Sixty times a year we need the frame through which the front of an aircraft's hull hangs from its wing, with 9.2 kN passing down it at 3.8 g. From a datum at the fuel tank's centre, it must pass a 320 × 232 mm tank with 56 mm corners in a 3 mm cushion, power cables up to 144 mm high within 65 mm of the centre, and a cable bundle of about 20 mm on each side 71 mm up; the wing lies at 189 mm, and the hull's inside is about 229 mm out at the cables and 164 mm down at the keel, where a seam tape 25 mm wide and 0.3 mm thick runs along it. Two wing beams and their 2 mm doubler, which is of aluminium 6061-T6 and glued down both sides to 21 mm above the datum, meet its aft face with M6 screws at ±104 and ±136 mm, 170 mm up, the tank's strap has M6 screws at ±185 mm, level with the datum, and four longerons 3 mm thick and 22 mm wide run along the skin at 111 mm up and 89 mm down.

The tank takes up most of the section, so the load has to come down two narrow sides. I use 9 mm aircraft plywood, cut by laser: it is light, and its edge, once the laser's char is sanded off, gives the hull skin a broad glue face. The opening is 326 × 238 mm, and a 176 mm wide window above it lets the power cables over the tank.

The side cables need a 26 mm hole in each side, which is the weak point. I put it at 196 mm from the centre, in the middle of the side, so about 20 mm of wood remains on either edge. Half the load on 41 × 9 mm is 12.5 MPa in plain tension. But the beams' screws pull 76 mm nearer the centre, so up to 4.6 kN × 76 mm = 350 N m bends the side as well: another 55 MPa in bare wood, where birch plywood bears about 40. The frame therefore needs its doubler, glued on all over. Together they bring the wood to about 26 MPa and the aluminium to about 200, under its yield of 240. Nearer one edge, the hole would leave a thin strip there that carries little.

The longerons sit in notches. The lower two leave only 18 mm of wood beside the tank, less than at the hole; if the load passes evenly into the skin, a fifth of it is left there, or 6 MPa in tension. Below the doubler the wood also bends alone, so load the first frame, glued into its hull, to 9.2 kN before one flies.

CAD program (build123d, mm):

```python
"""Front main frame.

It is drawn with X to the right, Y up and Z aft from its front face; the tank's centre, the brief's datum, lies at Y = -121.
The result is then set in its place on the aircraft, which stands 1.75 degrees nose up.
"""

from bisect import bisect
from functools import cache
from math import cos, pi, radians, sin, sqrt, tan
from build123d import *

NOSE_UP, BOOM_HEIGHT = 1.75, 832
AIRCRAFT = Pos(0, 0, BOOM_HEIGHT) * Rot(0, NOSE_UP, 0)
GROUND = AIRCRAFT.inverse()
LEFT, RIGHT = SIDES = (-1, 1)
UPPER, LOWER = LEVELS = (1, -1)
BOND = 0.15
CLEAR = {3: 3.4, 4: 4.5, 5: 5.5, 6: 6.6, 8: 9, 10: 11}
HULL = [
    (0, 12, -120, -113, -127, 2.0, 2.0, 0.15, 0.20),
    (37, 60, -121, -80, -163, 2.0, 2.0, 0.20, 0.30),
    (128, 118, -122, -8, -220, 2.0, 2.2, 0.20, 0.35),
    (280, 176, -120, 85, -271, 2.1, 2.6, 0.20, 0.35),
    (530, 226, -114, 198, -306, 2.2, 3.3, 0.20, 0.33),
    (790, 247, -106, 263, -314, 2.2, 4.0, 0.20, 0.30),
    (1050, 255, -98, 281, -310, 2.2, 4.5, 0.20, 0.28),
    (1260, 255, -92, 263, -304, 2.2, 4.8, 0.20, 0.27),
    (1470, 249, -85, 223, -297, 2.4, 5.0, 0.20, 0.25),
    (1640, 243, -80, 182, -292, 2.7, 5.0, 0.20, 0.23),
    (1790, 236, -75, 147, -287, 3.1, 5.0, 0.20, 0.20),
    (2100, 218, -66, 100, -278, 4.3, 5.0, 0.20, 0.14),
    (2370, 195, -56, 79, -263, 5.5, 5.0, 0.17, 0.05),
    (2600, 163, -43, 69, -235, 6.0, 5.2, 0.05, -0.10),
    (2850, 112, -30, 57, -210, 5.2, 4.6, 0.04, 0.0),
]
FLARES = {UPPER: (2590, 0.25, 2, 44), LOWER: (2530, 0.62, 34, 126)}
HULL_WALL = 2.2
HULL_DRAFT = 2.6
HULL_JOINT_X = 2374
HULL_END = HULL[-1][0]
WING_X = 1640
WING_UNDER = 68
SEAT_Z = WING_UNDER - 0.8
BOLT_XS = (170, 495)
BOLT_Y = 120
LOOM_RUN = 17
LEG_XS = (1185, 2237)
LEG_BLOCK_Z = 510
BACKING_T = 8
BEAM = (20, 30)
BEAM_SCREW_YS = (-16, 16)
BEAM_TOP = WING_UNDER - 0.05
BEAM_SCREW_DROP = 19
DOUBLER_T = 2
LOOM_WINDOW = 176
BEAM_SCREWS = [(side * BOLT_Y + y, BEAM_TOP - BEAM_SCREW_DROP) for side in SIDES for y in BEAM_SCREW_YS]
FRAME_PLY, MAIN_PLY, FIREWALL_T = 6, 9, 2
FRAME_XS = (440, 700, 1000, 1243, 1600)
MAIN_FRAME_XS = (WING_X + BOLT_XS[0] - BEAM[0] / 2 - DOUBLER_T - MAIN_PLY, WING_X + BOLT_XS[1] + BEAM[0] / 2 + DOUBLER_T)
FIREWALL_X = HULL_END - FIREWALL_T
BULKHEAD_FOOT = (GROUND * Pos(LEG_XS[1], 0, LEG_BLOCK_Z + BACKING_T)).position
BULKHEAD_X = round(BULKHEAD_FOOT.X - FRAME_PLY / 2)
DUCT_Y = 184
DUCT_Z = -50
DUCT_D = 26
FRONT_DUCT_Y = 196  # the hull hangs on the front main frame's sides, so the ducts pass through their middle
LONGERON_T = 3
LONGERON_RISE = 2.2
LONGERON_OFFSET = 15
CLEAT = (18, 30, 8)
LONGERON = [(FRAME_XS[1] - 4, 9), (FRAME_XS[3], 12), (MAIN_FRAME_XS[0], 22), (MAIN_FRAME_XS[1], 16), (HULL_JOINT_X, 13), (2740, 13)]  # X, width
TAPE_W = 25
TAPE_T = 0.3
TANK = (556, 320, 232)
TANK_Z = -121
TANK_R = 56
CUSHION = 3
PAD = (30, 40, 4)
TANK_X = BULKHEAD_X - PAD[2] - TANK[0] / 2
STRAP_T = 2
STRAP_HOLE = 19
TANK_STRAP = (TANK[1] + 8, MAIN_FRAME_XS[0] - TANK_X + TANK[0] / 2 + PAD[2])
CRANK_Z = -70
MOUNTS = {UPPER: (105, 85), LOWER: (130, -85)}


def blend(rows, knots, at):
    """The row at a place between the given ones, on a smooth curve through them."""
    k = min(max(bisect(knots, at) - 1, 0), len(rows) - 2)

    def slopes(i):
        a, b = max(i - 1, 0), min(i, len(rows) - 2)
        before, after = knots[a + 1] - knots[a], knots[b + 1] - knots[b]
        return [((q - p) * after / before + (s - r) * before / after) / (before + after) for p, q, r, s in zip(rows[a], rows[a + 1], rows[b], rows[b + 1])]

    step = knots[k + 1] - knots[k]
    t = (at - knots[k]) / step
    return [(1 + 2 * t) * (1 - t) ** 2 * a + t * (1 - t) ** 2 * step * p + t * t * (3 - 2 * t) * b + t * t * (t - 1) * step * q
            for a, b, p, q in zip(rows[k], rows[k + 1], slopes(k), slopes(k + 1))]


def curve(points):
    return Edge.make_spline([Vector(p) for p in points], parameters=list(range(len(points))))


def outline(*runs):
    """A closed wire: each list of points is a smooth curve, each single point a corner, with straight lines between."""
    runs = [[Vector(p) for p in run] if isinstance(run, list) else [Vector(run)] for run in runs]
    edges = []
    for run, following in zip(runs, runs[1:] + runs[:1]):
        if len(run) > 1:
            edges.append(curve(run))
        if (run[-1] - following[0]).length > 1e-6:
            edges.append(Edge.make_line(run[-1], following[0]))
    return Wire(edges)


def root_of(function, low, high):
    """Where a function that changes sign between low and high is zero."""
    rising = function(low) < 0
    for _ in range(30):
        middle = (low + high) / 2
        low, high = (middle, high) if (function(middle) < 0) == rising else (low, middle)
    return low


def mitre(a, b):
    return (a + b) / (1 + a.dot(b))


@cache
def hull_row(x):
    return blend(HULL, [sqrt(row[0] + 3) for row in HULL], sqrt(max(x, -2) + 3))


def hull_surface(x, level, t):
    """The outer face at X: t runs from 0 on the chine to 1 on the centre line."""
    _, half, chine, top, keel, full_up, full_down, lean_up, lean_down = hull_row(x)
    high, full, lean = (top - chine, full_up, lean_up) if level == UPPER else (chine - keel, full_down, lean_down)
    c, s = cos(t * pi / 2), sin(t * pi / 2)
    r = (abs(c) ** full + abs(s) ** full) ** (-1 / full)
    crown = tan(radians(HULL_DRAFT)) * half * min(max(full - 3, 0), 1)
    point, gain, foot, crest = FLARES[level]
    run = max(x - point, 0) / (HULL_END - point)
    rise = min(max((high * r * s - foot * run) / ((crest - foot) * (0.4 + 0.6 * run)), 0), 1)
    flare = 1 + gain * run ** 1.8 * rise * rise * (3 - 2 * rise)
    return Vector(x, (half - lean * high * r * s) * r * c * flare, chine + level * r * s * (high - crown * flare * r * c))


def hull_normal(x, level, t):
    along = hull_surface(x + 0.05, level, t) - hull_surface(x - 0.05, level, t)
    around = hull_surface(x, level, t + 1e-4) - hull_surface(x, level, t - 1e-4)
    return around.cross(along).normalized() * level


def hull_point(x, level, t, depth=0.0):
    """The point in the plane X that lies a depth under the outer face."""
    source = x
    for _ in range(3 if depth else 1):
        way = hull_normal(source, level, t)
        if t in (0, 1):
            way = mitre(way, Vector(way.X, -way.Y, way.Z) if t else hull_normal(source, -level, 0))
        point = hull_surface(source, level, t) - way * depth
        source = x + way.X * depth
    return Vector(x, 0 if t == 1 else point.Y, point.Z)


@cache
def hull_quarter(x, level, depth, flared):
    count = 42 if flared else 14
    return [hull_point(x, level, k / count, depth) for k in range(count + 1)]


def hull_face(x, depth, thick=0.0):
    """The section (Y, Z) that a plate from X to X + thick can have inside the hull."""
    runs = []
    for level in LEVELS:
        pairs = zip(*[hull_quarter(at, level, depth, x >= HULL_JOINT_X) for at in (x, x + thick)])
        runs.append([(min(a.Y, b.Y), a.Z if k == 0 else level * min(level * a.Z, level * b.Z)) for k, (a, b) in enumerate(pairs)])
    up, down = runs
    return Face(outline(up, [(-y, z) for y, z in up[::-1]], [(-y, z) for y, z in down], down[::-1]))


UPWARD, DOWNWARD = (Align.CENTER, Align.MIN), (Align.CENTER, Align.MAX)


def longeron_place(level):
    """Its middle plane, with the origin between that level's two cleats."""
    return Pos(FIREWALL_X - CLEAT[0] / 2, 0, CRANK_Z + MOUNTS[level][1] + level * LONGERON_OFFSET) * Rot(0, -LONGERON_RISE, 0)


def longeron_at(level, x):
    """Its height, and the Y of its outer and inner edge."""
    end = longeron_place(level).position
    z = end.Z - (end.X - x) * tan(radians(LONGERON_RISE))
    outer = min(hull_point(x, level, root_of(lambda t: hull_point(x, level, t, HULL_WALL + BOND).Z - z - way * LONGERON_T / 2, 0.001, 0.999), HULL_WALL + BOND).Y for way in LEVELS)
    return z, outer, outer - blend(LONGERON, [row[0] for row in LONGERON], min(x, LONGERON[-1][0]))[1]


def keel_line(x, depth, half, level=LOWER):
    """Three points (Y, Z) across the keel, or across the deck's ridge."""
    keel, side = hull_point(x, level, 1, depth), hull_point(x, level, root_of(lambda t: hull_point(x, level, t, depth).Y - half, 0.001, 0.999), depth)
    return [(-half, side.Z), (0, keel.Z), (half, side.Z)]


def frame_face(x, thick):
    """The hull's section, notched for the longerons and the keel's tape."""
    half = TAPE_W / 2 + 0.5
    over_tape = max(keel_line(at, HULL_WALL + TAPE_T + 2 * BOND, half)[0][1] for at in (x, x + thick))
    notches = [Face.make_rect(2 * half, 20, Plane((0, over_tape - 10, 0)))]
    for level in LEVELS * (x > LONGERON[0][0]):
        z, _, inner = longeron_at(level, x + thick / 2)
        high = LONGERON_T + 2 * BOND + thick * tan(radians(LONGERON_RISE))
        notches += [Face.make_rect(60, high, Plane((side * (inner + 29.3), z, 0))) for side in SIDES]
    return hull_face(x, HULL_WALL + BOND, thick).cut(*notches)


def strap_hole_y(width):
    return width / 2 + STRAP_T + STRAP_HOLE


def main_frame_face(x, thick, setback=0):
    with BuildSketch(mode=Mode.PRIVATE) as ring:
        add(frame_face(x, thick))
        with Locations((0, SEAT_Z)):
            Rectangle(600, 400, align=UPWARD, mode=Mode.SUBTRACT)
        with Locations((0, TANK_Z)):
            RectangleRounded(TANK[1] + 2 * CUSHION, TANK[2] + 2 * CUSHION, TANK_R + CUSHION, mode=Mode.SUBTRACT)
        with Locations((0, LOOM_RUN + 10 + setback)):
            RectangleRounded(LOOM_WINDOW + 2 * setback, 80, 10 + setback, align=DOWNWARD, mode=Mode.SUBTRACT)
        with Locations(BEAM_SCREWS + [(side * strap_hole_y(TANK_STRAP[0]), TANK_Z) for side in SIDES]):
            Circle(CLEAR[6] / 2, mode=Mode.SUBTRACT)
        with Locations([(side * (FRONT_DUCT_Y if x < TANK_X else DUCT_Y), DUCT_Z) for side in SIDES]):
            Circle(DUCT_D / 2 + setback, mode=Mode.SUBTRACT)
    return ring.sketch


def make_main_frame(x):
    """Rings the tank, and hangs from the wing by its doubler."""
    face = main_frame_face(x, MAIN_PLY)
    with BuildPart() as frame:
        extrude(face, MAIN_PLY)
    return frame.part


CROSSWISE = Plane.YZ.location  # a piece's X, Y, Z along the aircraft's Y, Z, X


def placed(piece, *places):
    return [AIRCRAFT * place * piece for place in places or [Pos()]]


frame = lambda make, x: placed(make(x), Pos(x, 0, 0) * CROSSWISE)

result = [*frame(make_main_frame, MAIN_FRAME_XS[0])][0]
```
